Under the drive end of a belt conveyor, the belt runs down and in over a fixed frame tube. Fingers can be drawn into that wedge, and people work there without a fence. Close it.

Datum: the outer top edge of the tube, at mid-width, with distances measured inward and up. The belt turns round an axis 47 mm in and 68 mm up, with an outer radius of 50 mm. It is 305 mm wide. The tube's top is 40 mm deep and has two M6 threads, 90 mm either side of the middle and 22 mm in. Side plates stand with their inner faces 163 mm either side. The gap left at the belt should be under 5 mm, without touching. The area is wiped wet every shift.

The guard is an angle: a foot on the tube and an upright in front of the wedge. I laser-cut it from 2 mm stainless 304 because of the wet wiping, and bend it once.

The upright's inner face is 4 mm in from the tube's edge, and it rises 35 mm. Its top edge is then √(43² + 33²) = 54.2 mm from the belt's axis, which leaves 4.2 mm to the belt. A taller upright in the same place would come closer and soon rub.

At 322 mm wide it covers the belt and leaves 2 mm to each side plate, so it drops in between them. The foot is 30 mm deep and stays on the tube. Two 6.6 mm holes take M6 screws.

The model, in build123d:

```python
"""Nip guard. Shuts the wedge between the belt and the frame tube.

The brief's datum, the tube's outer top edge at mid-width, lies at x = 167, y = 800, z = 600; y runs inward and z up.
"""

import math
from types import SimpleNamespace as Sizes
from build123d import *

CONVEYOR_TOP = 600
CONVEYOR_WIDTH = 334
SHEET = 2
SIDE_PLATE = Sizes(ys=(790, 1800), top=775, t=4)
NIP_GUARD = Sizes(y=802, height=35, foot=30, side_gap=2, screw_y=822, pitch=180)  # its edge stands 4 from the belt, where that runs in under the sprockets
CLEARANCE = {2: 2.4, 3: 3.4, 4: 4.5, 5: 5.5, 6: 6.6, 8: 9, 10: 11}
BEND_RADIUS = {2: 2, 3: 4, 4: 5, 5: 7, 6: 9}  # inside, by the sheet's thickness
UP = (0, 0, 1)
DOWN = (0, 0, -1)
BACK = (0, 1, 0)
UNDER = (Align.CENTER, Align.CENTER, Align.MAX)


def facing(way, points):
    return [Plane(p, z_dir=way).location for p in points]


def holes(spots, d, depth):
    with Locations(*spots):
        Cylinder(d / 2, depth, align=UNDER, mode=Mode.SUBTRACT)


def clearance_holes(spots, screw, depth):
    holes(spots, CLEARANCE[screw], depth)


def block(xs, ys, zs, mode=Mode.ADD):
    with Locations(tuple(sum(span) / 2 for span in (xs, ys, zs))):
        Box(*(abs(b - a) for a, b in (xs, ys, zs)), mode=mode)


def flange(a, b, out, toward, leg, t, angle=90):
    """A bend and a straight leg, on the edge a to b of a sheet's inner face."""
    a, b, out, toward, r = Vector(a), Vector(b), Vector(out), Vector(toward), BEND_RADIUS[t]
    sin, cos = math.sin(math.radians(angle)), math.cos(math.radians(angle))
    inner, outer = (r * sin, r - r * cos), ((r + t) * sin, r - (r + t) * cos)
    with BuildSketch(Plane(a, x_dir=out, z_dir=out.cross(toward))) as section:
        with BuildLine():
            CenterArc((0, r), r, -90, angle)
            Polyline(inner, *[(u + leg * cos, v + leg * sin) for u, v in (inner, outer)], outer)
            CenterArc((0, r), r + t, -90, angle)
            Line((0, 0), (0, -t))
        make_face()
    extrude(section.sketch, amount=(b - a).length, dir=(b - a).normalized())


def sheet(xs, ys, zs, inward=UP, flanges=(), t=SHEET):
    """A flat that fills the box, and flanges (side, height, from, to) bent toward `inward`; their outer faces lie on the box's sides."""
    spans, thin = [list(xs), list(ys), list(zs)], [abs(v) for v in inward].index(1)
    for side, *_ in flanges:
        spans[[abs(v) for v in side].index(1)][sum(side) > 0] -= (BEND_RADIUS[t] + t) * sum(side)
    block(*spans)
    for side, height, *reach in flanges:
        across = [abs(v) for v in side].index(1)
        along, ends = 3 - thin - across, [[0, 0, 0], [0, 0, 0]]
        for end, value in zip(ends, reach or spans[along]):
            end[thin], end[across], end[along] = spans[thin][sum(inward) > 0], spans[across][sum(side) > 0], value
        flange(*ends, side, inward, height - BEND_RADIUS[t] - t, t)


NIP_GUARD_BOLTS = facing(UP, [((CONVEYOR_WIDTH + u * NIP_GUARD.pitch) / 2, NIP_GUARD.screw_y, CONVEYOR_TOP + SHEET) for u in (-1, 1)])

g, inset = NIP_GUARD, SIDE_PLATE.t + NIP_GUARD.side_gap
with BuildPart() as angle:
    sheet((inset, CONVEYOR_WIDTH - inset), (g.y, g.y + SHEET), (CONVEYOR_TOP, CONVEYOR_TOP + g.height), BACK, [(DOWN, g.foot)])
    clearance_holes(NIP_GUARD_BOLTS, 6, SHEET)

result = angle.part
```
